The column of a rehabilitation machine is a 120 x 80 mm steel tube, welded upright on a 10 mm base flange. These parts stiffen the joint, two on each 80 mm side.

- The flange reaches 45 mm out from the tube's side.
- Each side has three M10 screws in a row 25 mm out from the tube, 47 mm apart. Their heads are 16 mm across and are tightened from straight above.
- Proof load: a fore-and-aft moment of 5.1 kN m at the flange, from an overhead harness. The rearmost screw on each side then pulls with about 18 kN and the middle one with about 10 kN.
- A weld bead runs round the foot of the tube.
- Indoors, behind a cover.
- 600 a year.

The screws pull on the flange 25 mm outside the tube, and 10 mm of plate alone would bend there. An upright plate between the screws carries that moment into the tube's side.

The rear gusset takes the last screw and half of the middle one: 23 kN x 25 mm = 575 N m. It is 120 mm high, 112 mm of it welded, and 5 mm thick, so the bending stress is 575,000 / (5 x 112² / 6) = 55 MPa. Between heads 31 mm apart, a 5 mm plate leaves more than 10 mm each side for the key.

It reaches 42 mm out, just short of the flange's edge. The inner corner is cut off by 8 mm to clear the tube's weld bead. The outer ends stop at 10 and 8 mm instead of running to a point, which would burn away in welding. I laser-cut it from S235.

The model, in build123d:

```python
"""Gusset."""

import math
from build123d import *

X, Y, Z = Vector(1, 0, 0), Vector(0, 1, 0), Vector(0, 0, 1)
PITCH = {3: 0.5, 4: 0.7, 5: 0.8, 6: 1, 8: 1.25, 10: 1.5, 12: 1.75}


def tan(a): return math.tan(math.radians(a))


GUSSET = (42, 120, 5)


def stand(at, way, across=None):
    """The place of a piece whose own z points along way."""
    way = Vector(way).normalized()
    across = Vector(across) if across is not None else (X if abs(way.X) < 0.9 else Y)
    return Plane(at, x_dir=across - way * across.dot(way), z_dir=way).location


def turned(*profile):
    """The solid that an outline of (radius, z) gives about Z."""
    with BuildPart() as p:
        with BuildSketch(Plane.XZ):
            with BuildLine():
                Polyline(*profile, close=True)
            make_face()
        revolve(axis=Axis.Z)
    return p.part


def drill(bores):
    """Cuts the holes into the piece that is being built."""
    tools = []
    for b in bores:
        r = b.d / 2
        mouth = [(0, 0), (b.sink / 2, 0), (r, b.sink / 2 - r)] if b.sink else [(0, 0), (r, 0)]
        floor = [(r, b.deep), (0, b.deep + r * tan(31) * (b.kind == "pilot"))]
        if b.kind == "blind":
            core, end = (b.d - PITCH[b.d]) / 2, b.deep + 3 * PITCH[b.d]
            floor = [(r, b.deep), (core, b.deep), (core, end), (0, end + core * tan(31))]
        tools.append(stand(b.at, b.way) * turned(*mouth, *floor))
    if tools:
        add(tools, mode=Mode.SUBTRACT)


def plate(outline, t, bores=()):
    with BuildPart() as p:
        extrude(outline, t, dir=Z)
        drill(bores)
    return p.part


w, h, t = GUSSET
with BuildSketch() as s:
    Polygon((8, 0), (w, 0), (w, 10), (8, h), (0, h), (0, 8), align=None)

result = plate(s.sketch, t)
```
